A drone meters seed with a fluted roller. On each side of it, something must stop seed from running past between roller and wall, yet give way when a grain is caught. Origin: the roller's axis; sizes are outward and up.
- Roller: 50 mm diameter, eight flutes at 45° pitch, 10 to 120 rpm.
- Side plates: 102 mm apart.
- Wall: a slot 36 mm deep from the axis, open toward the roller. Its lowest 2 mm, from 15 to 17 up, are free for this part. A brush fills the rest above.
- Below the slot the wall steps back to 33 mm out.
- Grains up to 5 mm thick may ride on the ridges between flutes.
- Seed and fertiliser dust, damp, up to 40 °C.
- 6,000 a year, replaceable by a dealer.

The seal must bend by several millimetres and recover, thousands of times, in fertiliser dust. EPDM does that, and since the section is constant it is extruded and cut to 101.6 mm, 0.2 mm short of each side plate.

A flat tongue, 2 mm thick, fills the free part of the slot and is glued in under the brush. From there the lip curves down round the roller, 0.5 mm off its surface, so it does not drag or wear while nothing is caught.

Its arc covers about 47°. The flutes repeat every 45°, so there is always a ridge under the lip and never an open flute past it.

A 5 mm grain on a ridge pushes the lip back 4.5 mm. Behind it are 33 - 27.5 = 5.5 mm to the wall, so there is room for the grain to pass.

The part in build123d (millimetres):

```python
"""Metering lip."""

from build123d import *

ROLLER_D = 50
FEED_HALF = 51


def oblong(x0, x1, y0, y1, *radius):
    (x0, x1), (y0, y1) = sorted((x0, x1)), sorted((y0, y1))
    return [(x0, y0, *radius), (x1, y0, *radius), (x1, y1, *radius), (x0, y1, *radius)]


CUT = Mode.SUBTRACT
BRUSH_SLOT, LIP_T = (36, 17, 21), 2  # its floor, and the brush's lower and upper side; the lip lies under the brush


def lip_section():
    """Covers more than one flute, and gives way to a grain that rides on a land."""
    (floor, low, _), r = BRUSH_SLOT, ROLLER_D / 2 + 0.5
    with BuildSketch(Plane.YZ) as section:
        Circle(r + LIP_T)
        Polygon(*oblong(0, floor, low - LIP_T, low), align=None)
        Circle(r, mode=CUT)
        Polygon(*oblong(20, floor, -4, low), align=None, mode=Mode.INTERSECT)
    return section.sketch


with BuildPart() as lip:
    extrude(lip_section(), FEED_HALF - 0.2, both=True)

result = lip.part
```
